Where two of the cart's skirt panels meet, something must hold both edges. The panels are 3 mm sheet, 280 high, and hang below the frame's edge channel with a 2 mm gap between them.

Datum: the middle of the gap, and the panels' lower edge. Each panel has clearance holes for M6 button screws, 15 from the middle of the gap, at heights 20 and 262. The screws are 10 long and go in from outside. The channel's underside, which can be welded to, is at height 280. The panels' backs lie flush with the channel's outer face.

Take a knock from a pallet truck as 500 N at the lower edge. There is no access behind the panels for a spanner. The place is dusty and gets hosed now and then. Quantity: 360 a year.

With no access from behind, the post itself must hold the threads, so it is thick enough to tap. I use S235 flat bar, 60 x 15, sawn to 280 mm so that it backs the panels over their whole height.

Four M6 holes go right through, 15 mm either side of the middle, at heights of 20 and 262. The screws pass 3 mm of panel and find 7 mm of thread. Through holes are simple to tap in a jig and let dirt and water out.

The 60 mm width leaves 12 mm of steel outside each row of holes and covers the gap from behind. The post hangs from its top weld and is weakest across the upper holes, where 48 mm of width is left. A 500 N knock at the bottom bends it there with 131 N m, or 73 MPa.

CAD program (CadQuery, mm):

```python
"""Seam post. The origin is its middle, 140 above the panels' lower edge; y points up."""

import cadquery as cq

HEIGHT = 530
DECK_T = 10
BAND_H = 120
DECK_Z = HEIGHT - DECK_T
GRID_Z = DECK_Z - BAND_H
SKIRT_Z = 120
SKIRT_H = GRID_Z - SKIRT_Z
SCREW_ZS = (20, 262)
SEAM_SCREW = 15
POST_T = 15
SEAM_POST_W = 60
SIDES = (-1, 1)
POST_TAPS = [(0, z - SKIRT_H / 2) for z in SCREW_ZS]
SEAM_POST_TAPS = [(s * SEAM_SCREW, y) for s in SIDES for _, y in POST_TAPS]

result = (
    cq.Workplane("XY")
    .box(SEAM_POST_W, SKIRT_H, POST_T)
    .faces(">Z")
    .workplane(origin=(0, 0, 0))
    .pushPoints(SEAM_POST_TAPS)
    .hole(6)
)
```
